A recoil starter's pulley turns on this fixed post, which is held at one end in the moulded PA6-GF30 housing. Measured from the free end, a 1 mm washer with a 10.1 mm hole lies at 4.4 to 5.4 mm, and the pulley's 10.2 mm bore runs from 5.4 to 21.6 mm. A clip of 1.5 mm wire, centred at 3.55 mm, grips a diameter of 8.4 mm, slips round it and keeps both on. The housing's plastic begins at 21.9 mm and its outer face lies at 38 mm. At worst the rope pulls sideways with 500 N at 17 mm while a drive tooth adds 700 N at 8.15 mm. The post must neither turn nor pull out, and it works greased in damp and dust. We need 50,000 a year.

Where the post enters the plastic, the moment is 500 × 4.9 + 700 × 13.75 = 12.1 N·m. On a 10 mm section that is 123 MPa, which suits plain cold-heading steel C10C.

The anchor is a head 20 mm across and 3 mm thick, knurled against turning. It takes 12 mm of 10 mm wire, only 1.2 diameters, so one blow forms it. Its edges are rounded to 0.4 mm. The head ends 2.5 mm below the housing's outer face, so plastic covers it.

The clip's groove is 1.7 mm wide for 1.5 mm wire, which leaves it free to slip, and is rolled rather than cut. A 1.2 mm chamfer at the free end leads in the pulley, the washer and the clip. Zinc plating protects the steel. Total length is 35.5 mm.

The model, in CadQuery:

```python
"""Post. Z runs from the plane of the housing's feet: the free end lies at Z = 14, and the head is at the top."""

import cadquery as cq

HEIGHT = 52
WALL = 2.5
RIB_Z = 44.4
HUB_Z = 19.4
POST_D, POST_Z, POST_HEAD_D, POST_HEAD_H, POST_GROOVE_D, POST_GROOVE_W, POST_LEAD = 10, 14, 20, 3, 8.4, 1.7, 1.2
WASHER_T = 1
PAWL_Z = HUB_Z - WASHER_T
CLIP_Z = PAWL_Z - POST_GROOVE_W / 2

top = HEIGHT - WALL
post = (
    cq.Workplane("XY", origin=(0, 0, POST_Z))
    .circle(POST_D / 2)
    .extrude(top - POST_Z)
    .faces("<Z")
    .edges()
    .chamfer(POST_LEAD)
)
# the head is moulded into the housing; knurled, but drawn smooth
head = cq.Workplane("XY", origin=(0, 0, top - POST_HEAD_H)).circle(POST_HEAD_D / 2).extrude(POST_HEAD_H)
post = post.union(head)
post = post.edges("%CIRCLE").filter(lambda e: e.Center().z > RIB_Z).fillet(0.4)

groove = (
    cq.Workplane("XY", origin=(0, 0, CLIP_Z))
    .circle(POST_D)
    .circle(POST_GROOVE_D / 2)
    .extrude(POST_GROOVE_W / 2, both=True)
)
post = post.cut(groove)

result = post
```
